- Keeps two bevel gears apart on their common shaft, so that neither slides too deep into mesh.
- Shaft: 7.96 mm, still; the gears turn slowly on it.
- Each gear has a plain bush of 10 mm outside diameter, flush with its inner face. Gear and bush together are 10 mm long and run between two walls 64 mm apart.
- In their right place, the gears' inner faces are 43.6 mm apart. The mesh has 0.4 mm of backlash at the teeth's outer ends and 0.3 mm at their inner ends, and a gear that moves inward by 1 mm takes 0.5 mm from both.
- The gears push outward under load, so only light contact is expected.
- Other gears' teeth come within 18.4 mm of the shaft's axis.
- The shaft is pushed through at assembly. Ten a year.

A plain sleeve does this. Its length matters most: it must never clamp the gears, nor let one bind in mesh.

At 43.4 mm the row has 64 − 20 − 43.4 = 0.6 mm of play. If one gear sits against its wall and the other takes all the play, that one is 0.4 mm too deep. This takes 0.2 mm of backlash and leaves 0.1 mm at the teeth's inner ends. A spacer only 0.2 mm shorter lets a gear get 0.6 mm too deep, which takes 0.3 mm, all there is at the inner ends, so they can bind.

The outside is 12 mm, so each end covers the 10 mm bush and a narrow ring of the gear. The 8.2 mm bore slides over the shaft. Being long for its diameter, it is drilled from both ends, and chamfers there lead the shaft in.

It is cut from 6061 bar and faced on the lathe, which holds the length closely. Aluminium is light and, unlike nylon, doesn't swell with damp.

The model, in CadQuery:

```python
"""Planet spacer."""

import cadquery as cq

LEAD = 0.4  # chamfer on the bore's mouths and the outer edges
SPACER_D, SPACER_BORE, SPACER_L = 12, 8.2, 43.4

spacer = (
    cq.Workplane("XY")
    .cylinder(SPACER_L, SPACER_D / 2)
    .faces(">Z")
    .workplane()
    .hole(SPACER_BORE)
    .faces("|Z")
    .edges()
    .chamfer(LEAD)
)

result = spacer
```
